A prosthetic leg hangs from its socket by this receiver, which clamps over a standard four-sided pyramid and lets the fitter tilt the leg 6° in any direction before locking it with four M8 set screws. Measured up from the flat of the dome under the pyramid, the dome has a radius of 25 mm with its centre 22.9 below, the pyramid is 12.5 high and 16.5 across its top with flanks undercut by 14°, its corners are rounded to 19 diameter and broken by 0.5, and the socket's clamping collar has an M36 x 1.5 thread from 10.5 to 19.5. It carries 1,230 N and 155 N m at every step, gets wet with rain and sweat, and 250 are needed a year.

The receiver must slide on the dome, grip the pyramid and screw into the collar, all on one axis, so it is a turned ring. Stainless 420, hardened and tempered, gives the set screws a hard thread. It stands rain, but the salt in sweat can pit it, so the finished ring is passivated, the wearer rinses and dries it after sweating, and the fitter replaces it if he finds pits.

The bore follows from the tilt. The pyramid's widest corner lies at radius 9.5, 34.9 above the dome's centre. At 6° it reaches 9.5 cos 6° + 34.9 sin 6° = 13.1 mm, so the bore's radius is 13.3. A narrow spherical seat, from radius 13.3 to 15.3, rests on the dome.

The M8 holes slope 14° down toward the outside, so each screw meets its flank squarely, 8 mm above the flat, and pulls the receiver onto the dome. They leave the outside below 10.5, clear of the M36 thread. The wall there gives each screw about 4.4 mm of thread.

The part in build123d (millimetres):

```python
"""Socket receiver."""

import math
from build123d import *

DOME_R = 25
DOME_FLAT = 10
DOME_CENTRE = -math.sqrt(DOME_R ** 2 - DOME_FLAT ** 2)
PYRAMID_TOP = 16.5
PYRAMID_HIGH = 12.5
PYRAMID_ANGLE = 14
SET_SCREW_Z = 8  # where the set screws meet the pyramid
SET_SCREW_R = PYRAMID_TOP / 2 - (PYRAMID_HIGH - SET_SCREW_Z) * math.tan(math.radians(PYRAMID_ANGLE))
RECEIVER_BORE = 13.3
RECEIVER_SEAT = 15.3
SOCKET_THREAD = 36
COLLAR_Z = 10.5
COLLAR_HIGH = 9


def turned(points):
    """A half section in (r, z); a third number makes the step to that point an arc of that radius."""
    with BuildSketch(Plane.XZ) as section:
        with BuildLine():
            for a, b in zip(points, [*points[1:], points[0]]):
                RadiusArc(a[:2], b[:2], b[2]) if len(b) > 2 else Line(a[:2], b[:2])
        make_face()
    return section.sketch


UP = (Align.CENTER, Align.CENTER, Align.MIN)
CUT = Mode.SUBTRACT


def set_screw_place(k, long=0):
    """The k-th set screw of a receiver, square to its face of the pyramid, long from the tip."""
    return Rot(0, 0, 90 * k) * Pos(SET_SCREW_R, 0, SET_SCREW_Z) * Rot(0, 90 + PYRAMID_ANGLE, 0) * Pos(0, 0, long)


def receiver_seat():
    """Bore and spherical seat of a receiver, in (r, z)."""
    on_dome = lambda r: (r, DOME_CENTRE + math.sqrt(DOME_R ** 2 - r ** 2))
    return [on_dome(RECEIVER_BORE), (*on_dome(RECEIVER_SEAT), DOME_R), (RECEIVER_SEAT + 1, on_dome(RECEIVER_SEAT)[1])]


r, top = SOCKET_THREAD / 2, COLLAR_Z + COLLAR_HIGH
with BuildPart() as receiver:
    revolve(turned([*receiver_seat(), (r, SET_SCREW_Z), (r, top - 1), (r - 1, top), (RECEIVER_BORE + 0.5, top), (RECEIVER_BORE, top - 0.5)]))
    with Locations([set_screw_place(k) for k in range(4)]):
        Cylinder(4, 16, align=UP, mode=CUT)  # M8

result = receiver.part
```
